Lower body shell of an indoor delivery robot. Datum: floor, midway between the drive wheels.

- It encloses a base plate 444 mm wide, reaching 258 mm ahead and 260 behind, at 84 to 88 mm height. The upper body begins at 254 mm.
- A lidar, 70 mm across, stands 40 mm ahead and must see out between 217 and 252 mm: about 200 degrees ahead, 55 behind.
- Four 25 mm posts pass upward at x = ±145, 45 and 190 mm behind; cables at x = ±88, 45 behind.
- M4 threads: x = ±155, 190 ahead, at 196 mm; x = ±45, 190 behind, and x = 0, 216.5 ahead, at 198 mm.
- Front: camera view 79 x 12 mm at 192 mm; four 22 mm ultrasonic sensors at x = ±104 and ±135, at 193 mm.
- A rubber bumper is glued round the front and sides, at 39 to 62 mm, and ends 100 mm ahead. A cap closes each end, screwed to the shell 88 mm ahead, at 50.5 mm. The lead of its contact strip enters the front at x = 97 mm, at 50.5 mm.
- Rear: charging access 50 x 25 mm at 147 mm; two 76 mm dock contacts at 64 and 96 mm.
- Knocks, spills, daily wiping. 2,000 a year.

One moulding covers the whole base, so no side seam lets spills in. ABS takes knocks, and 2,000 a year pays for a mould with slides at the front, the rear and both sides. The wall is 3.5 mm.

The lidar's view shapes the top. I sink a slot with its floor at 217 mm and leave two hollow wedge-shaped piers, which point at the lidar and hide the posts and cables. Their noses are rounded to 20 mm and their sides have 3 degrees of draft. Posts pass through 26.5 mm holes without touching.

The walls lean inward, from 468 mm wide at the foot to 439 mm at the top, so the shell draws off its core. The foot hangs 42 mm above the floor, clear of sills. Five screws sit in open wells, 10 mm across at the bottom, and are driven from above. Four ribs stiffen the slot's floor. A rebated opening round the lidar takes a separate cover, so the shell can be lowered over it.

CAD program (FreeCAD, mm):

```python
"""Skirt."""

import math
import FreeCAD as App
import Part
from FreeCAD import Vector

UP, DOWN, FORE, AFT = Vector(0, 0, 1), Vector(0, 0, -1), Vector(0, -1, 0), Vector(0, 1, 0)
ACROSS = Vector(1, 0, 0)
SIDES = (1, -1)  # the robot's left (+x), then its right
CLEAR = {3: 3.4, 4: 4.5, 5: 5.5, 6: 6.6, 8: 9, 10: 11}  # clearance holes
PILOT = 0.8  # of a tapping screw's diameter
SKIRT_WALL = 3.5
RIB = 1.8
GAP = 0.4  # between two shells
PANE = 1.5  # windows and flaps, and the rebates that they lie in
DRAFT = 1
SKIRT = [(42, 234, 270, 277), (168, 228.4, 267.2, 274.4), (174, 228, 266.6, 273.9), (180, 227.2, 265, 272.7),
         (217, 222, 254.5, 265.5), (252.5, 219.5, 252, 263)]  # height, half width, front, rear
SKIRT_FULL, REAR_FULL = 4.5, 7  # how square the front and the rear corners are
SLOT_Z = 217  # floor of the lidar slot
SLOT_BLEND = [(-5, 0.4), (-2.4, -0.4), (-0.8, -1.7), (0, -3.4)]  # its edge is rounded: height from the floor, reach beyond the skirt
PIER = [(63, -22), (260, 16), (260, 300), (176, 300), (63, 83)]  # leaves 202 degrees ahead and 55 astern
PIER_NOSE, PIER_DRAFT = 20, 3
COVER_SIZE, COVER_Y, COVER_OPENING = (112, 170), -55, (96, 120)
SEAM_X, SEAM_GROOVE, COVER_WING_Y = 85, (1.2, 0.7), -19  # ahead of the piers the cover is wider, and grooves carry its seam on up their front faces; their rear faces have grooves to match
COVER_SCREWS = [(x, COVER_Y + y) for x in (-44, 44) for y in (-74, 74)]
SONAR_X = (-135, -104, 104, 135)
SONAR_Z = 193
SONAR_D = 22
EYE_Z, EYE_SIZE = 192, (84, 17)  # window of the base camera
HATCH_Z, HATCH_SIZE, HATCH_R, HATCH_MOUTH = 147, (56, 30), 10, (50, 25)
NAIL_NOTCH, NAIL_DEEP = (10, 16), 2.4  # it runs on under the end of the hatch
DOCK_Z, DOCK_SIZE, DOCK_PITCH, DOCK_SUNK = (64, 96), (76, 7, 4), 50, 1
TERMINAL_X = -33
TERMINAL_D = 6
BUMPER_Z = 50.5
CAP_Y = -88
CAP_BOSS_D = 6.2
CAP_BOSS_H = 3.7
TAPE_X = 97
WELL_D, WELL_DRAFT = 10, 2  # screw wells, at their floor
FRAME_TOP = 196
POST_X = 145
POST_Y = (45, 190)
POST_D = 25
MID_T = 2
MID_TOP = FRAME_TOP + MID_T
SKIRT_SCREWS = [(-155, -190, FRAME_TOP), (155, -190, FRAME_TOP), (-45, 190, MID_TOP), (45, 190, MID_TOP), (0, -216.5, MID_TOP)]
LOOM_HOLES, LOOM_D = [(88, 45), (-88, 45)], 25
POSTS = [(s * POST_X, y) for s in SIDES for y in POST_Y]


def seat(at, way, across):
    """A placement at a point, its z along way and its x along across."""
    return App.Placement(Vector(at), App.Rotation(across, way.cross(across), way, "ZXY"))


def shifted(face, x):
    """A placement moved along its own x."""
    return face * App.Placement(Vector(x, 0, 0), App.Rotation())


def holes(points, top, d, depth):
    """Cutters for upright holes, down from a height."""
    return [Part.makeCylinder(d / 2, depth, Vector(x, y, top - depth)) for x, y in points]


def cone(at, way, d, length, draft=DRAFT):
    """A boss or core pin: d across at its tip, growing along way."""
    return Part.makeCone(d / 2, d / 2 + length * math.tan(math.radians(draft)), length, Vector(at), way)


def pilots(points, z, screw, depth):
    """Cutters for cored holes for tapping screws, up from a height."""
    tip = PILOT * screw - depth * math.tan(math.radians(DRAFT / 2))
    return [cone((x, y, z + depth), DOWN, tip, depth, DRAFT / 2) for x, y in points]


def round_polygon(corners, radii):
    """A closed wire with straight sides, its corners rounded where they have a radius."""
    count = len(corners)
    bends = []
    for k, (corner, r) in enumerate(zip(corners, radii)):
        a = (corner - corners[k - 1]).normalize()
        b = (corners[(k + 1) % count] - corner).normalize()
        turn = a.getAngle(b) / 2
        reach = r * math.tan(turn)
        middle = corner + (b - a).normalize() * (r / math.cos(turn) - r)
        bends.append((corner - a * reach, middle, corner + b * reach))
    edges = []
    for k, (start, middle, end) in enumerate(bends):
        if radii[k]:
            edges.append(Part.Arc(start, middle, end).toShape())
        edges.append(Part.LineSegment(end, bends[(k + 1) % count][0]).toShape())
    return Part.Wire(edges)


def rounded(width, height, r):
    """A rectangle with round corners; a slot or a disc where r is half its height."""
    x, y = width / 2, height / 2
    if 2 * r < height:
        wire = round_polygon([Vector(-x, -y, 0), Vector(x, -y, 0), Vector(x, y, 0), Vector(-x, y, 0)], [r] * 4)
    elif width > height:
        c = x - y
        wire = Part.Wire([
            Part.LineSegment(Vector(-c, -y, 0), Vector(c, -y, 0)).toShape(),
            Part.Arc(Vector(c, -y, 0), Vector(x, 0, 0), Vector(c, y, 0)).toShape(),
            Part.LineSegment(Vector(c, y, 0), Vector(-c, y, 0)).toShape(),
            Part.Arc(Vector(-c, y, 0), Vector(-x, 0, 0), Vector(-c, -y, 0)).toShape(),
        ])
    else:
        wire = Part.Wire([Part.Circle(Vector(0, 0, 0), UP, y).toShape()])
    return Part.Face(wire)


def pocket(face, size, r, depth, way=None, reach=12):
    """What a rebate or opening takes out of a wall: from depth under a plane, outward along way."""
    normal = face.Rotation.multVec(UP)
    if way is None:
        way = normal
    shape = rounded(size[0], size[1], r)
    shape.Placement = App.Placement(face.Base - way * (depth / way.dot(normal)), face.Rotation)
    return shape.extrude(way * reach)


def rib(start, end, way, height, thick=RIB, draft=DRAFT / 2):
    """A rib whose free edge runs from start to end, thickening along way to its root."""
    start, end = Vector(start), Vector(end)
    tip, root = thick / 2 - min(height, 12) * math.tan(math.radians(draft)), thick / 2 + max(height - 12, 0) * math.tan(math.radians(draft))
    aside = (end - start).cross(way).normalize()
    points = [start + way * h + aside * w for h, w in ((0, -tip), (height, -root), (height, root), (0, tip))]
    return Part.Face(Part.makePolygon(points + points[:1])).extrude(end - start)


def half_outline(half, deep, full, z=0, steps=20):
    """Half of a squarish oval: full 2 is an ellipse, 7 nearly a rectangle."""
    turns = [math.pi * k / steps for k in range(steps + 1)]
    radii = [(abs(math.cos(t)) ** full + abs(math.sin(t)) ** full) ** (-1 / full) for t in turns]
    points = [Vector(half * r * math.cos(t), deep * r * math.sin(t), z) for t, r in zip(turns, radii)]
    way = Vector(0, deep * math.pi / steps, 0)
    # poles of the cubic spline through the points that sets out with the speed way and arrives with -way
    poles = [points[0] * 3 + way] + [p * 6 for p in points[1:-1]] + [points[-1] * 3 + way]
    pivots = [2.0] + [4.0] * (steps - 1) + [2.0]
    for k in range(1, steps + 1):
        poles[k] = poles[k] - poles[k - 1] * (1 / pivots[k - 1])
        pivots[k] -= 1 / pivots[k - 1]
    poles[steps] = poles[steps] * (1 / pivots[steps])
    for k in range(steps - 1, -1, -1):
        poles[k] = (poles[k] - poles[k + 1]) * (1 / pivots[k])
    poles = [points[0], points[0] + way * (1 / 3)] + poles[1:-1] + [points[-1] + way * (1 / 3), points[-1]]
    curve = Part.BSplineCurve()
    curve.buildFromPolesMultsKnots(poles, [4] + [1] * (steps - 1) + [4], [float(k) for k in range(steps + 1)], False, 3)
    return curve.toShape()


def outline(half, front, rear, full, z=0):
    return Part.Wire([half_outline(half, -front, full[0], z), half_outline(half, rear, full[1], z)])


def slab(y0, y1, z0, z1, half=300):
    return Part.makeBox(2 * half, y1 - y0, z1 - z0, Vector(-half, y0, z0))


def skirt_row(z):
    """Half width, front and rear of the skirt at a height."""
    low, high = next(((a, b) for a, b in zip(SKIRT, SKIRT[1:]) if z <= b[0]), SKIRT[-2:])
    return [a + (b - a) * (z - low[0]) / (high[0] - low[0]) for a, b in zip(low[1:], high[1:])]


def skirt_outline(z, out=0):
    return outline(*(size + out for size in skirt_row(z)), (SKIRT_FULL, REAR_FULL), z=z)


def skirt_face(z, x=None, y=None, side=-1):
    """The plane that touches the skirt at a height: at x on its front (-1) or rear (1), or at y on a side."""
    def spot(z, step):
        half, front, rear = skirt_row(z)
        if y is not None:
            return Vector(side * half * (1 - (abs(y + step) / front) ** SKIRT_FULL) ** (1 / SKIRT_FULL), y + step, z)
        deep, full = (front, SKIRT_FULL) if side < 0 else (rear, REAR_FULL)
        return Vector(x + step, side * deep * (1 - (abs(x + step) / half) ** full) ** (1 / full), z)
    at, along = spot(z, 0), spot(z, 1) - spot(z, -1)
    normal = along.cross(spot(z + 1, 0) - spot(z - 1, 0))
    return seat(at, normal * math.copysign(1, normal.dot(Vector(at.x, at.y, 0))), along)


EYE_FACE, HATCH_FACE = skirt_face(EYE_Z, 0), skirt_face(HATCH_Z, 0, side=1)
DOCK_FACES = [skirt_face(z, 0, side=1) for z in DOCK_Z]
CAP_FACES = [skirt_face(BUMPER_Z, y=CAP_Y, side=s) for s in SIDES]


def well(x, y, floor, top, inset):
    """A screw well, open upward; floor is the face that the screw's head bears on."""
    return cone((x, y, floor - inset), UP, WELL_D + 2 * inset, top - floor + inset, WELL_DRAFT)


def pier_outline(z, grow):
    """The left pier's outline at a height, grown all round."""
    points = [Vector(x, y, z) for x, y in PIER]
    corners = []
    for k, point in enumerate(points):
        a = (point - points[k - 1]).normalize().cross(UP)
        b = (points[(k + 1) % len(points)] - point).normalize().cross(UP)
        corners.append(point + (a + b) * (grow / (1 + a.dot(b))))
    return round_polygon(corners, [PIER_NOSE + grow if x == PIER[0][0] else 0 for x, y in PIER])


def skirt_body(inset=0):
    """All that the skirt encloses, inset from its outside."""
    heights = [SKIRT[0][0] - inset, *(row[0] for row in SKIRT[1:-1]), SKIRT[-1][0] - inset]
    sunk = inset or -SLOT_BLEND[0][0]
    slot = slab(-320, 320, SLOT_Z - sunk, SLOT_Z + 60)
    if not inset:
        slot = slot.cut(Part.makeLoft([skirt_outline(SLOT_Z + z, out) for z, out in SLOT_BLEND], True, False, False, 8))
    lean = math.tan(math.radians(PIER_DRAFT))
    grow = -inset if inset else sunk * lean
    pier = Part.makeLoft([pier_outline(SLOT_Z - sunk, grow), pier_outline(SLOT_Z - sunk + 60, grow - 60 * lean)], True, True)
    slot = slot.cut([pier, pier.mirror(Vector(0, 0, 0), ACROSS)])
    body = Part.makeLoft([skirt_outline(z, -inset) for z in heights], True, True)
    body = body.cut(slot)
    body = body.cut([well(x, y, z + SKIRT_WALL, SLOT_Z + 1, inset) for x, y, z in SKIRT_SCREWS])
    return body.removeSplitter()


def skirt_front_openings():
    sonars = [pocket(seat(skirt_face(SONAR_Z, x).Base, FORE, ACROSS), (SONAR_D + 0.2, SONAR_D + 0.2), SONAR_D, 9, reach=18) for x in SONAR_X]
    lead = pocket(seat(skirt_face(BUMPER_Z, TAPE_X).Base, FORE, ACROSS), (5, 5), 5, 5)
    return [*sonars, lead, pocket(EYE_FACE, EYE_SIZE, 9, PANE, FORE), pocket(EYE_FACE, [v - 5 for v in EYE_SIZE], 9, 5, FORE)]


def skirt_rear_openings():
    cuts = [pocket(HATCH_FACE, HATCH_SIZE, HATCH_R, PANE, AFT), pocket(HATCH_FACE, HATCH_MOUTH, HATCH_R - 2.5, 5, AFT),
            pocket(shifted(HATCH_FACE, HATCH_SIZE[0] / 2), NAIL_NOTCH, 4.9, NAIL_DEEP, AFT)]
    for face in DOCK_FACES:
        cuts.append(pocket(face, [v + GAP for v in DOCK_SIZE[:2]], 4, DOCK_SUNK, AFT))
        cuts += [pocket(shifted(face, s * DOCK_PITCH / 2), (CLEAR[3], CLEAR[3]), 2, 5, AFT) for s in SIDES]
        cuts.append(pocket(shifted(face, TERMINAL_X), [TERMINAL_D + 0.5] * 2, TERMINAL_D, 5, AFT))
    return cuts


def cap_boss(s):
    face = CAP_FACES[s < 0]
    boss = cone(face.Base + ACROSS * (s * (CAP_BOSS_H + 1)), ACROSS * -s, CAP_BOSS_D, CAP_BOSS_H + 3)
    beyond = Part.makeBox(40, 40, 40, Vector(-20, -20, CAP_BOSS_H))
    return boss.cut(beyond.transformed(face.toMatrix()))


def cap_pilot(s):
    return pocket(seat(CAP_FACES[s < 0].Base, ACROSS * s, AFT), (PILOT * 2.9, PILOT * 2.9), 2, SKIRT_WALL + 1)


def cover_outline(grow=0):
    """The lidar's cover, about the middle of its opening: wide ahead of the piers, narrow between them."""
    half, end, wing = COVER_SIZE[0] / 2 + grow, COVER_SIZE[1] / 2 + grow, (SEAM_X + grow, COVER_WING_Y - COVER_Y + grow)
    side = [(wing[0], -end), wing, (half, wing[1]), (half, end)]
    corners = [Vector(s * x, y, 0) for s in SIDES for x, y in side[::s]]
    return Part.Face(round_polygon(corners, [12 + grow, 2, 2, 12 + grow] * 2))


def pier_seam(s, start, end):
    """A groove up the face that lies between two corners of a pier."""
    (x0, y0), (x1, y1), (wide, deep) = start, end, SEAM_GROOVE
    foot = seat((s * SEAM_X, y0 + (SEAM_X - x0) * (y1 - y0) / (x1 - x0), SLOT_Z), UP, Vector(s * (x1 - x0), y1 - y0, 0))
    groove = rounded(wide, 2 * deep, 0.4)
    groove.Placement = foot
    inward = foot.Rotation.multVec(Vector(0, 1, 0)) * s
    return groove.extrude((inward * math.tan(math.radians(PIER_DRAFT)) + UP) * 40)


pier_top = SKIRT[-1][0]
cover = seat((0, COVER_Y, SLOT_Z), UP, ACROSS)

skirt = skirt_body().cut(skirt_body(SKIRT_WALL))
bosses = [cone((x, y, SLOT_Z - 12), UP, 6.4, 10) for x, y in COVER_SCREWS] + [cap_boss(s) for s in SIDES]
# under the floor of the slot
ribs = [rib((s * x, -215, SLOT_Z - 10), (s * x, -45, SLOT_Z - 10), UP, 8) for s in SIDES for x in (75, 125)]
skirt = skirt.multiFuse(bosses + ribs).removeSplitter()

rebate = cover_outline(GAP / 2)
rebate.Placement = seat((0, COVER_Y, SLOT_Z - PANE), UP, ACROSS)
skirt = skirt.cut([rebate.extrude(UP * 3), pocket(cover, COVER_OPENING, 10, SKIRT_WALL + 1, reach=5)])
skirt = skirt.cut([pier_seam(s, *face) for s in SIDES for face in (PIER[:2], PIER[3:])])
skirt = skirt.cut(pilots(COVER_SCREWS, SLOT_Z - 12, 2.9, 12))
for x, y, z in SKIRT_SCREWS:
    skirt = skirt.cut(holes([(x, y)], z + SKIRT_WALL, CLEAR[4], SKIRT_WALL))
skirt = skirt.cut(holes(POSTS, pier_top, POST_D + 1.5, SKIRT_WALL))
skirt = skirt.cut(holes(LOOM_HOLES, pier_top, LOOM_D + 9, SKIRT_WALL))
for cut in skirt_front_openings() + skirt_rear_openings() + [cap_pilot(s) for s in SIDES]:
    skirt = skirt.cut(cut)

result = skirt.removeSplitter()
Part.show(result)
```
